A rover's levelling bar swings ±12° on a fixed vertical post, and this part closes the bar's hub and carries the magnet that shows its angle. Take the hub's top face, 64 mm across, as datum: the outer ring of a 20 × 42 × 16 bearing lies flush with it and must be held down against about 150 N, and three M4 threads wait on a 53 mm circle. In the middle a fixed washer, 24 mm across, and a screw head rise 6.4 mm and must not be touched. The magnet, 6 mm in diameter and 2.5 thick, must sit on the axis with its top 21.4 mm above the datum, 3 mm under a sensor board. The place is dry but dusty; two are needed a year.

Everything here lies round one axis, and the magnet has to run true to it, so the part is turned; only the two gaps in its lip are milled. Aluminium 6061-T6 is not magnetic and leaves the sensor's field alone.

A 4 mm flange, 70 mm across, takes the three screws. Its inner edge has a radius of 17 mm and the bearing's outside one of 21 mm, so it overlaps the outer ring by 4 mm. Inside, a recess 9 mm high clears the fixed screw head by 2.6 mm. The dome over it has 3 mm walls and a radius of 20 mm, which leaves the M4 heads 2.7 mm of room.

A 10 mm stem rises to 20.9 mm. Its pocket, 6.05 mm wide and 2 mm deep, centres the magnet and lets it stand 0.5 mm proud, at the height asked for.

A lip under the flange centres the cap on the hub. The 4.5 mm holes alone would let it shift 0.25 mm on the M4 screws, and the bearing lies flush, which leaves no room for a spigot. The lip reaches 3 mm down round the hub's outside and is bored to between 64.02 and 64.05 mm. Beyond 22 mm to either side of the middle it is milled away for the bar's two arms, whose fillets begin at 24 mm.

The bar's designer is asked to mill the hub's outside to between 63.97 and 64.00 mm, in one clamping with the bearing's bore and centred on it within 0.02 mm, and to chamfer its top edge by 0.5 mm, which clears the corner inside the lip.

The play is then 0.08 mm at most. It lets the cap shift 0.04 mm across the bar and, because of the gaps, 0.04 × 32 / 22 = 0.06 mm along it. Add 0.02 mm for the hub, 0.02 mm between lip and pocket, which are turned from opposite sides, and 0.025 mm for the pocket's play: the magnet lies within 0.13 mm of the axis, and nothing has to be set by gauge.

The part in CadQuery (millimetres):

```python
"""Bar cap. Holds the bearing in, and the angle sensor's magnet over the axis."""

import cadquery as cq

PIVOT_Z = 368
FIT = 0.02  # what the hub's radius gives up to the lip
BOND_PLAY = 0.05
MAGNET = (6, 2.5)
MAGNET_SEAT = 2
SPACER_T = 6
BOARD_T = 1.6
CRANK_R = 80
BALL_W = 12
BALL_LIFT = 6
BAR_T = 20
BAR_HUB = 32
BAR_PCD = 53
LINK_Z = PIVOT_Z + CRANK_R
BAR_Z = LINK_Z - BALL_W / 2 - BALL_LIFT - BAR_T
SHELF_Z = 468
CLEAR = {3: 3.4, 4: 4.5, 5: 5.5, 6: 6.6, 8: 9}


def chamfered(profile):
    """The corners of a profile of (r, z) or (r, z, chamfer)."""
    corners = []
    for before, point, after in zip([profile[-1], *profile], profile, [*profile[1:], profile[0]]):
        here = cq.Vector(*point[:2])
        ends = [here + (cq.Vector(*p[:2]) - here).normalized() * point[2] for p in (before, after)] if point[2:] else [here]
        corners += [(round(p.x, 4), round(p.y, 4)) for p in ends]
    return corners


MAGNET_POCKET = MAGNET[0] + BOND_PLAY
ENCODER_GAP = 3
BAR_MAGNET_Z = SHELF_Z - SPACER_T - BOARD_T - ENCODER_GAP - MAGNET[1] - BAR_Z - BAR_T
# The lip centres the cap on the hub: bore 64.02 to 64.05. It ends LIP_HALF from the middle, short of the bar's arms.
LIP_IN, LIP_OUT, LIP_H, LIP_HALF = BAR_HUB + FIT, BAR_HUB + 3, 3, 22
BAR_CAP = [(17, 0, 0.3), (LIP_IN, 0), (LIP_IN, -LIP_H, 0.3), (LIP_OUT, -LIP_H, 0.3), (LIP_OUT, 4, 0.3), (20, 4), (20, 12, 1), (5, 12), (5, BAR_MAGNET_Z + MAGNET_SEAT, 0.3), (0, BAR_MAGNET_Z + MAGNET_SEAT), (0, 9), (17, 9)]

cap = cq.Workplane("XZ").polyline(chamfered(BAR_CAP)).close().revolve(360, (0, 0), (0, 1))

# gaps for the bar's arms
gaps = (
    cq.Workplane("XY", origin=(0, 0, -LIP_H / 2))
    .pushPoints([(0, side * (LIP_HALF + LIP_OUT / 2)) for side in (-1, 1)])
    .box(2 * LIP_OUT, LIP_OUT, LIP_H)
)

screw_holes = cq.Workplane("XY").polarArray(BAR_PCD / 2, 0, 360, 3).circle(CLEAR[4] / 2).extrude(4)

# the magnet's pocket, with the drill's point below the seat
pocket = (
    cq.Workplane("XZ", origin=(0, 0, BAR_MAGNET_Z + MAGNET_SEAT))
    .polyline([(0, 0), (MAGNET_POCKET / 2, 0), (MAGNET_POCKET / 2, -MAGNET_SEAT), (0, -MAGNET_SEAT - 0.3 * MAGNET_POCKET)])
    .close()
    .revolve(360, (0, 0), (0, 1))
)

result = cap.cut(gaps).cut(screw_holes).cut(pocket)
```
